A stepper motor stands clear of a router's upright, so that its coupling fits between. Four posts carry it, which makes 200 a year.

From the upright's outer face as datum:

- the upright is 5 mm steel with M5 threads right through, on a 47.14 mm square; nothing may stick out behind it;
- a cover plate lies from 15 to 18 mm, with an 11 mm hole around each post;
- the motor's mounting face is at 58 mm. Its flange is 5 mm thick with 5.5 mm holes, 4.9 mm from the edge. M5 x 12 screws come from the motor's side.

The motor weighs 1.4 kg and twists with up to 2.5 N m. The posts go in before the cover plate does, with an ordinary spanner, and must stay put when the motor comes off.

A spanner needs flats, and hexagon bar has them for nothing. At 8 mm across flats it is 9.2 mm over the corners, so it passes the 11 mm hole with 0.9 mm all round, and it stays inside the motor's flange.

The body is 58 mm long between its faces. One end has an M5 stud 4.5 mm long. A 5 mm stud would end flush behind the upright only if the plate is a full 5 mm thick. Plate can be 0.2 mm thinner, and that stud would then stick out by as much; this one still ends 0.3 mm inside. A relief 1.5 mm long at its root lets the shoulder seat flat, and its tip has a 0.5 mm chamfer. That leaves 2.5 mm of full thread, or three turns, which is enough for this load. The other end has an M5 thread 9 mm deep; the motor's screw uses 7 mm of it.

The load is light: 2.5 N m on four posts, each 33 mm from the axis, is 19 N apiece, and the motor's weight adds 3 N. At the post's full length of 58 mm, 22 N gives 1.3 N m, or 24 N/mm² in the hexagon. At the foot the shoulder bears on the upright 4 mm from the axis, so a pull of 320 N in the stud holds the post down, which is 28 N/mm² in its 3.8 mm neck. Squareness matters more, so both ends are turned. Free-cutting steel suits that, with zinc plating against rust. Tightening alone may not keep the post in place when the motor's screw is undone, as the relief leaves a neck of 3.8 mm, which bears less torque than that screw. So the stud gets liquid thread lock, and a spanner holds the hexagon while the screw is undone.

The model, in OpenSCAD:

```openscad
// X standoff.

$fn = 96;

PITCH = 0.8;  // M5
TAP_DRILL = 4.2;
STANDOFF_L = 58;
STANDOFF_AF = 8;
STUD_LOW = 4.5;  // stays inside a 5 mm upright that is rolled thin
THREAD_D = 5;
THREAD_DEPTH = 9;
eps = 0.01;

// A blind thread is drilled three pitches deeper.
function drill_depth(depth) = depth + 3 * PITCH;

module hexagon(across, height) {
    cylinder(r = across / 2 / cos(30), h = height, $fn = 6);
}

// Goes down from the origin; a blind thread keeps its drill's end.
module tapped_hole(d, depth) {
    r = d / 2;
    core = TAP_DRILL / 2;
    bottom = drill_depth(depth);
    rotate_extrude()
        polygon([
            [0, eps],
            [0, -bottom - 0.6 * core],
            [core, -bottom],
            [core, -depth],
            [r, -depth],
            [r, eps]
        ]);
}

// M5, with a relief at the shoulder and a chamfered tip.
module stud(length) {
    rotate_extrude()
        polygon([
            [0, eps],
            [0, -length],
            [2, -length],
            [2.5, -length + 0.5],
            [2.5, -1.5],
            [1.9, -1.5],
            [1.9, eps]
        ]);
}

difference() {
    union() {
        hexagon(STANDOFF_AF, STANDOFF_L);
        stud(STUD_LOW);
    }
    translate([0, 0, STANDOFF_L])
        tapped_hole(THREAD_D, THREAD_DEPTH);
}
```
